Six of these keep a multicopter's vibration from a 0.2 kg camera: 7,200 a year. Each joins two parallel plates, 1.5 mm thick and 6.8 mm apart face to face, through a 5.5 mm hole in each, on a common axis. The plates end in round lobes of 8.7 mm about the holes. Above the upper plate there is 2 mm of room, and the next damper stands 18.1 mm away. A hand that pushes the camera pulls one damper with up to 29 N. Crews renew them in the field from -10 to +40 °C, without taking the plates apart.

It has to be soft between the plates, yet hold on to both and go in by hand. One piece of pressed silicone does all three.

The middle is a 10.2 mm ball, cut flat at 6.8 mm so that it rests on both plates. It is hollow, with a 1.3 mm wall, because a solid ball would be far stiffer. Necks of 5.5 mm fill the holes. Flanges of 8.7 mm overlap each hole by 1.6 mm all round and stand 1.7 mm high, within the room above. Their edges are rounded by 0.55 mm to help them through.

A 3.2 mm bore runs from end to end, so the flange can fold inwards as it is pulled through. The neck keeps 15.7 mm² of rubber, which 29 N stresses to 1.8 MPa. The same bore lets the moulding be stripped off its core, whose widest part is 7.6 mm. Pull-out force and damping need a test.

CAD program (CadQuery, mm):

```python
"""Damper."""

import cadquery as cq

PLATE_T, PLATE_GAP = 1.5, 6.8
LOBE_D = 8.7
BALL_D, NECK_D, DAMPER_FLANGE_H = 10.2, 5.5, 1.7
DAMPER_BORE, DAMPER_WALL = 3.2, 1.3  # hollow of the ball
DAMPER_H = PLATE_GAP + 2 * (PLATE_T + DAMPER_FLANGE_H)


def damper_hollow():
    return (
        cq.Workplane("XY")
        .sphere(BALL_D / 2 - DAMPER_WALL)
        .intersect(cq.Workplane("XY").cylinder(PLATE_GAP - 2 * DAMPER_WALL, BALL_D))
        .union(cq.Workplane("XY").cylinder(DAMPER_H, DAMPER_BORE / 2))
    )


def make_damper():
    flange = (
        cq.Workplane("XY", origin=(0, 0, (DAMPER_H - DAMPER_FLANGE_H) / 2))
        .cylinder(DAMPER_FLANGE_H, LOBE_D / 2)
        .edges("%CIRCLE")
        .fillet(0.55)
    )
    return (
        cq.Workplane("XY")
        .sphere(BALL_D / 2)
        .intersect(cq.Workplane("XY").cylinder(PLATE_GAP, BALL_D))
        .union(cq.Workplane("XY").cylinder(DAMPER_H, NECK_D / 2))
        .union(flange)
        .union(flange.mirror("XY"))
        .cut(damper_hollow())
    )


result = make_damper()
```
